For measuring a small robot's travel, a disc turns with the wheel shaft and interrupts a light beam.
- Datum: the shaft's shoulder, with distances toward the tip.
- Shaft: 5.4 diameter, two flats 3.7 apart, 6.2 long from the shoulder. These are its sizes at the shoulder; it tapers 0.6° a side, to 5.28 and 3.58 where the tip's 0.3 chamfer starts.
- Fork sensor, fitted by the user: 5 gap from 2.0 to 7.0. Its beam is about 9 from the shaft's axis.
- A fixed plate 3 thick lies 11.7 above the axis. Its window, 7 wide (1.0 to 8.0) and 19.5 long, lets the disc rise into it.
- The wheel on the same shaft covers 204 mm a turn; one pulse is wanted for every 12 mm or less.
- Pushed on by hand without glue; must not slip. Only its own inertia loads it.
- Indoors; 40,000 a year.

Travel of 204 mm a turn at 12 mm a pulse needs at least 17 slots. Twenty give 10.2 mm. They run from 7.5 to 11 from the axis, on both sides of the beam, and are 1.3 wide.

The disc is 25 in diameter, so its top edge rises only 0.8 into the plate's window. It is 3 thick and stands on a 3 mm hub against the shoulder. That puts it from 3 to 6, with 1 mm free on each side in the sensor's gap.

It is moulded in black ABS, which blocks the light. The slots taper slightly to release from the mould.

The socket is 0.1 larger than the shaft all over. Four small ribs on its flats stand 3.6 apart at the shoulder and, with the shaft's own taper, 3.48 where the tip's chamfer starts, so the shaft crushes them by 0.1 all along. They hold the disc without glue, and the rest of the socket needn't be exact. A chamfered mouth guides the shaft in.

CAD program (CadQuery, mm):

```python
"""Encoder disc. Stands on its hub, which meets the shaft's shoulder."""

from math import radians, sqrt, tan
import cadquery as cq

DISC_X = 15.2
BOX_X = 32
SHAFT_D = 5.4
SHAFT_FLATS = 3.7
DISC_SHOULDER = 12.3
SOCKET_PLAY, LEAD_IN, DRAFT = 0.1, 0.3, 0.6
CRUSH_FIT, CRUSH_RIB_D, CRUSH_RIB_PITCH = 0.1, 1, 2  # two ribs on each flat of a socket
DISC_D, DISC_T, DISC_HUB_D, DISC_SLOTS, DISC_SLOT_R, DISC_SLOT_W = 25, 3, 8, 20, (7.5, 11), 1.3


def turned(corners):
    """A round body about z, from the corners (radius, z) of its section."""
    return cq.Workplane("XZ").polyline(corners).close().revolve(360, (0, 0, 0), (0, 1, 0))


def two_flats(diameter, flats, z=0.0):
    r, y = diameter / 2, flats / 2
    x = sqrt(r**2 - y**2)
    return (
        cq.Workplane("XY", origin=(0, 0, z))
        .moveTo(-x, -y)
        .lineTo(x, -y)
        .threePointArc((r, 0), (x, y))
        .lineTo(-x, y)
        .threePointArc((-r, 0), (-x, -y))
        .close()
        .val()
    )


def shaft_socket(z, depth):
    """The socket for the TT shaft, from its chamfered mouth at z up to z + depth. Its walls are free, and only its ribs grip."""
    diameter, flats = SHAFT_D + SOCKET_PLAY, SHAFT_FLATS + SOCKET_PLAY
    crest, slim = (SHAFT_FLATS - CRUSH_FIT) / 2, 2 * depth * tan(radians(DRAFT))
    rib = SOCKET_PLAY + CRUSH_FIT
    walls = cq.Solid.makeLoft(
        [two_flats(diameter, flats, z), two_flats(diameter - slim, flats - slim, z + depth)]
    )
    cone = cq.Solid.makeCone(CRUSH_RIB_D / 2, (CRUSH_RIB_D + slim) / 2, depth)
    ribs = (
        cq.Workplane("XY", origin=(0, 0, z))
        .rarray(CRUSH_RIB_PITCH, 2 * crest + CRUSH_RIB_D, 2, 2)
        .eachpoint(lambda loc: cone.moved(loc), True)
    )
    mouth = cq.Solid.makeLoft(
        [two_flats(diameter + 2 * LEAD_IN, flats + 2 * LEAD_IN, z),
         two_flats(diameter - 2 * rib, flats - 2 * rib, z + LEAD_IN + rib)]
    )
    return cq.Workplane(obj=walls).cut(ribs).union(cq.Workplane(obj=mouth))


hub = BOX_X - DISC_SHOULDER - DISC_X - DISC_T / 2
top, (inner, outer) = hub + DISC_T, DISC_SLOT_R
disc = (
    turned([(0, 0), (DISC_HUB_D / 2, 0), (DISC_HUB_D / 2 + 0.1, hub), (DISC_D / 2, hub), (DISC_D / 2 - 0.1, top), (0, top)])
    .copyWorkplane(cq.Workplane("XY", origin=(0, 0, top)))
    .polarArray((inner + outer) / 2, 0, 360, DISC_SLOTS)
    .rect(outer - inner, DISC_SLOT_W)
    .cutBlind(-DISC_T, taper=1)
    .cut(shaft_socket(0, top))
)

result = disc
```
